One M8 bolt closes a two-jaw outdoor cable connector. Distances run down from the top of the washer under its head.

With the jaws open, a standard M8 nut occupies 58.5 to 66.5 mm. It must already hold the bolt, though only a light spring pulls on it then. The lower jaw's tubular end is at 82 mm. On the smallest cables the jaws close by 18.7 mm, and the bolt's tip must still not stick out of that end.

The bolt is turned with 18.1 N m through a moulded polyamide cap pressed over its head, and tightens to 9 to 15 kN. From about 7.6 mm above the washer, the outside of that cap narrows to a hexagon 15.8 mm across flats. The washer's bore is 8.4 mm.

Quantity: 200,000 a year.

The length has a narrow window. To hold the nut with the jaws open, the bolt must reach well past 58.5 mm. To stay inside on the smallest cables, it may reach 82 − 18.7 = 63.3 mm. At 63 mm it has 4.5 mm in the nut at the start and 0.3 mm to spare at the end. The usual ±0.6 mm on a bolt's length would overrun that spare, so 63 mm is the upper limit: the bolt is ordered as 63 +0/−1.2 mm. The shortest bolt still has 3.3 mm in the nut. A washer that beds into the plastic could also use up the spare, so it needs a check.

The head is made for its plastic cap. It is 8.5 mm tall, to spread the torque over more polyamide. It measures 12 mm across flats instead of the usual 13, because its top reaches into the cap's 15.8 mm hexagon. That leaves 1.9 mm of plastic on each flat instead of 1.4.

At 15 kN the thread carries 15,000/36.6 = 410 MPa in tension. About 10 of the 18.1 N m also twist it, which adds a shear of 16 × 10,000/(π × 6.83³) = 160 MPa. Together they make √(410² + 3 × 160²) = 495 MPa, within the 640 MPa yield of class 8.8. The steel is 23MnB4, cold headed in two blows, trimmed, thread rolled and hardened. A zinc-flake coat protects it from rain.

A hardened bolt can crack at a sharp corner under the head, so it has a radius of 0.4 mm there, as a standard M8 bolt has. On an 8 mm neck the radius would end at 8.8 mm and foul the washer's 8.4 mm bore. The thread is rolled on a 7.1 mm blank, up to 2.5 mm below the head, and the neck above it stays at 7.1 mm. The radius then ends at 7.9 mm, inside the bore. The neck's section of 39.6 mm² is still larger than the thread's 36.6.

The model, in build123d:

```python
"""Bolt."""

from build123d import *

BOLT_D = 8
BOLT_L = 63  # +0/-1.2, so that the tip stays inside on the smallest cables
POINT = 0.6
BOLT_AF, BOLT_HEAD_D, BOLT_HEAD_H, BOLT_CHAMFER = 12, 13.6, 8.5, 0.8
BOLT_NECK_D, BOLT_NECK_L, BOLT_NECK_R = 7.1, 2.5, 0.4  # the thread's blank, so that the radius clears the washer's bore


def bolt_head():
    """Half the section of the bolt's head as it is upset, from the shank to the axis."""
    r = BOLT_HEAD_D / 2
    return [(r - BOLT_CHAMFER, 0), (r, BOLT_CHAMFER / 2), (r, BOLT_HEAD_H - BOLT_CHAMFER), (r - 1.5 * BOLT_CHAMFER, BOLT_HEAD_H), (0, BOLT_HEAD_H)]


with BuildPart() as bolt:
    with BuildSketch(Plane.XZ):
        Polygon(
            (0, -BOLT_L), (BOLT_D / 2 - POINT, -BOLT_L), (BOLT_D / 2, POINT - BOLT_L), (BOLT_D / 2, -BOLT_NECK_L),
            (BOLT_NECK_D / 2, (BOLT_D - BOLT_NECK_D) / 2 - BOLT_NECK_L), (BOLT_NECK_D / 2, 0), *bolt_head(), align=None,
        )
        fillet(vertices().sort_by_distance((BOLT_NECK_D / 2, 0))[0], BOLT_NECK_R)
    revolve(axis=Axis.Z)
    with BuildSketch():
        RegularPolygon(BOLT_AF / 2, 6, major_radius=False)
    extrude(amount=BOLT_L, both=True, mode=Mode.INTERSECT)

result = bolt.part
```
